Four of these hold the inner cover of a lighting panelboard in front of its two mounting rails. Take the rail's front face and its M4 tapped hole as datum.

- The cover's back lies 94.5 mm in front of the rail. Its 10-32 thread-forming screw stands 23 mm inboard of the hole, level with it.
- The rail's edge is 4.5 mm outboard.
- A ledge of the cover comes to 3.5 mm inboard of the hole, at 91.5 to 93 mm height.
- Mouldings stand 14 mm inboard and rise to 75 mm height. One has a 2.5 mm thick flange that ends 10.3 mm inboard, and an ear 10.8 mm along the rail.

A hand may push with 100 N on the cover right over one bracket. The cover is earthed through the brackets. All screws are driven from the front. The cabinet stands indoors. One part should serve all four corners; we need 16,000 a year.

The bracket has to bridge 94.5 mm, step 23 mm inboard and conduct to earth. A Z of 2 mm galvanised strip does this in one piece, and its bare zinc needs no masking from paint. At 16,000 a year a progressive die pays.

The foot points outward and the top flange inward, so the rail screw stays open to a driver from the front. The web stands 8 to 10 mm inboard of that screw, between the cover's ledge and the mouldings. The 20 mm width leaves 0.8 mm to the ear. Being symmetrical about its screws, the part fits either rail when turned round.

The push bends the foot where it leaves the rail, 17 mm from the cover's screw: 100 x 17 / 13.3 mm³ = 128 MPa, below the 200 MPa or so at which such sheet yields.

Two millimetres of sheet would hold only 2.5 threads of the cover's screw. A drawn collar makes that 3.5 mm, or 4.4 threads.

CAD program (build123d, mm):

```python
"""Deadfront bracket. z = 0 is the rail's front face; x = 0 is the middle of the web, 9 mm inboard of the rail's tapped hole, and +x points outboard.

The constants in X and Z count from the panelboard's middle and from the back of its box.
"""

import math
from build123d import *

SIDES = (-1, 1)
CORNER_R = 2
NO10_PILOT = 4.4
M4_CLEAR = 4.5
COLLAR_H = 1.5  # drawn collars lengthen the threads in sheet
FACE_Z, FRONT_T = 124, 1.5
FRONT_SCREW_X = 105
RAIL_OUT, RAIL_SCREW_X, RAIL_Z = 132.5, 128, 28
BRACKET_X, BRACKET_W, BRACKET_T = 119, 20, 2


def formed(start, heading, moves, t):
    """Section of bent sheet along its middle line. A move is a straight length, or (degrees to the left, inside radius)."""
    at, way = Vector(*start), Vector(1, 0).rotate(Axis.Z, heading)
    with BuildSketch() as section:
        with BuildLine():
            left = way.rotate(Axis.Z, 90)
            Line(at - left * t / 2, at + left * t / 2)
            for move in moves:
                skins = [at + left * s * t / 2 for s in SIDES]
                if isinstance(move, tuple):
                    angle, radius = move
                    centre = at + left * math.copysign(radius + t / 2, angle)
                    for p in skins:
                        ThreePointArc(*[centre + (p - centre).rotate(Axis.Z, angle * f) for f in (0, 0.5, 1)])
                    at = centre + (at - centre).rotate(Axis.Z, angle)
                    way, left = way.rotate(Axis.Z, angle), left.rotate(Axis.Z, angle)
                else:
                    for p in skins:
                        Line(p, p + way * move)
                    at += way * move
            Line(at - left * t / 2, at + left * t / 2)
        make_face()
    return section.sketch


def fold_moves(corners, t, radius):
    """Start, heading and moves of a middle line through sharp corners, each bent at one inside radius."""
    legs = list(zip(corners, corners[1:]))
    headings = [math.degrees(math.atan2(b[1] - a[1], b[0] - a[0])) for a, b in legs]
    turns = [(b - a + 180) % 360 - 180 for a, b in zip(headings, headings[1:])]
    setbacks = [0, *((radius + t / 2) * math.tan(math.radians(abs(a) / 2)) for a in turns), 0]
    moves = []
    for i, leg in enumerate(legs):
        moves.append(math.dist(*leg) - setbacks[i] - setbacks[i + 1])
        if i < len(turns):
            moves.append((turns[i], radius))
    return corners[0], headings[0], moves


def folded(corners, t, radius=None):
    """Section of sheet folded through corners of its middle line; the inside radius is one thickness unless given."""
    return formed(*fold_moves(corners, t, radius or t), t)


def along_y(section, y0, y1, mode=Mode.ADD):
    """Extrudes a section drawn in x and z."""
    extrude(Plane.XZ.offset(-y0) * section, y1 - y0, dir=(0, 1, 0), mode=mode)


def span(size, middle=0):
    return middle - size / 2, middle + size / 2


def round_ends(strip, ends, radius=CORNER_R):
    """Rounds the two corners at each end of a strip that is folded in x and z."""
    fillet([edge for edge in strip.edges() if any(math.dist((edge.center().X, edge.center().Z), end) < 0.01 for end in ends)], radius)


def holes(points, d, zs, plane=Plane.XY, mode=Mode.SUBTRACT):
    """Round holes at points of a plane, between two heights above it."""
    with Locations(*[plane.location * Pos(*p, sum(zs) / 2) for p in points]):
        Cylinder(d / 2, abs(zs[1] - zs[0]), mode=mode)


def collars(points, d, faces, plane=Plane.XY):
    """Screw holes in a sheet between two heights, each drawn out to a collar beyond the second."""
    front, back = faces
    rim = back + math.copysign(COLLAR_H, back - front)
    holes(points, d + abs(back - front), (back, rim), plane, Mode.ADD)
    holes(points, d, (front, rim), plane)


def bracket_fold(height):
    return [(RAIL_OUT - BRACKET_X, BRACKET_T / 2), (0, BRACKET_T / 2), (0, height - BRACKET_T / 2), (FRONT_SCREW_X - 8 - BRACKET_X, height - BRACKET_T / 2)]


BRACKET_H = FACE_Z - FRONT_T - RAIL_Z
BRACKET_FOLD = bracket_fold(BRACKET_H)

with BuildPart() as bracket:
    along_y(folded(BRACKET_FOLD, BRACKET_T), *span(BRACKET_W))
    round_ends(bracket, (BRACKET_FOLD[0], BRACKET_FOLD[-1]))
    holes([(RAIL_SCREW_X - BRACKET_X, 0)], M4_CLEAR, (0, BRACKET_T))
    collars([(FRONT_SCREW_X - BRACKET_X, 0)], NO10_PILOT, (BRACKET_H, BRACKET_H - BRACKET_T))

result = bracket.part
```
